Design a clamp that holds a 35 mm tube to a flat plate on an underwater robot. Two of them carry the gripper's housing, and two more carry one lamp each.

- The tube's axis runs parallel to the plate, 23 mm from it.
- Fixing to the plate: two M5 screws, 27 mm to each side of the axis.
- The tube has a smooth anodised surface with no shoulder or hole to hold on to. It must be possible to slide and turn it for adjustment, then lock it with one hexagon key while the clamp stays on the plate.
- Worst loads on one clamp: 392 N along the tube, and 580 N pulling it off the plate.
- Wet, with silt; salt water at times.
- Number needed: 80 a year.

With nothing to hook on to, friction has to hold the tube, so this is a slit ring with a foot. Its outline is laser-cut from 15 mm 6061-T6 plate, with the bore 2 mm under size and 1 mm to spare on the foot's underside. In plate this thick a laser strays by some tenths of a millimetre and cuts out of square, too much for a sliding fit, and for two clamps in line on the gripper's tube. So the bore and the underside are then milled to size in one setting. The screw holes are drilled and the lug tapped, and the slit is sawn last.

The bore is 35.1 mm, so the tube slides until the M4 screw across the 2 mm slit is tightened. That screw sits 26 mm above the axis, and the ring hinges at its bottom, 17.5 mm below. With 2 kN in the screw and a friction of 0.15, the grip is about 2 × 0.15 × 2,000 × 43.5 / 17.5 = 1,490 N, less what it takes to bend the ring. That is ample for 392 N.

The foot is 66 mm wide and 8 mm thick. Pulled with 290 N at each screw, 11 mm from the ring's root, it bends with 20 MPa there; under the bore, where only 5.4 mm remain, the same moment gives 44 MPa. The thread is cut in the lug itself, so there is no nut to lose.

The part in FreeCAD (millimetres):

```python
"""Tube clamp. A slit collar for a lamp or the gripper; its foot is toward -y."""

import FreeCAD as App
import Part
from FreeCAD import Vector

CLEAR = {2: 2.4, 3: 3.4, 4: 4.5, 5: 5.5, 6: 6.6, 8: 8.5, 10: 10.2}
RING_HEIGHT, RING_FOOT, RING_PITCH, RING_L = 23, 8, 54, 15  # tube clamps for lamps and gripper
PINCH_HALF = 8
BARREL_D = 35
UP = Vector(0, 0, 1)
PORT = Vector(0, 1, 0)
SIDES = (1, -1)

RING_LUG = Vector(0, RING_HEIGHT + 2, 0)
PINCH = [(RING_LUG + Vector(-s * PINCH_HALF, 1, 0), Vector(-s, 0, 0)) for s in (-1, 1)]  # the lug's two faces: the screw's head lies on the first, and the thread runs in from the second
RING_HOLES = [(Vector(s * RING_PITCH / 2, RING_FOOT - RING_HEIGHT, 0), PORT) for s in SIDES]


def block(length, width, x, y):
    return Part.makeBox(length, width, RING_L, Vector(x, y, -RING_L / 2))


def barrel(radius):
    # the seam is turned to +y, where the slit removes it
    cylinder = Part.makeCylinder(radius, RING_L, Vector(0, 0, -RING_L / 2), UP)
    return cylinder.rotated(Vector(0, 0, 0), UP, 90)


def drilled(body, places, diameter, depth):
    for point, outward in places:
        body = body.cut(Part.makeCylinder(diameter / 2, depth, point, outward * -1))
    return body


def pinch_holes(body, far_side):
    for hole, diameter in zip(PINCH, (CLEAR[4], far_side)):
        body = drilled(body, [hole], diameter, PINCH_HALF)
    return body


foot = block(RING_PITCH + 12, RING_FOOT, -(RING_PITCH + 12) / 2, -RING_HEIGHT)

lug = block(2 * PINCH_HALF, 16, -PINCH_HALF, RING_LUG.y - 8)
corners = [
    e for e in lug.Edges
    if e.BoundBox.ZLength > RING_L / 2 and e.CenterOfMass.y > RING_LUG.y
]
lug = lug.makeFillet(3, corners)

part = barrel(RING_HEIGHT - 1).multiFuse([foot, lug]).removeSplitter()
part = part.cut(barrel(BARREL_D / 2 + 0.05))
part = part.cut(block(2, 24, -1, RING_LUG.y - 12))
part = drilled(part, RING_HOLES, CLEAR[5], RING_FOOT)
part = pinch_holes(part, 4)

result = part.removeSplitter()
Part.show(result)
```
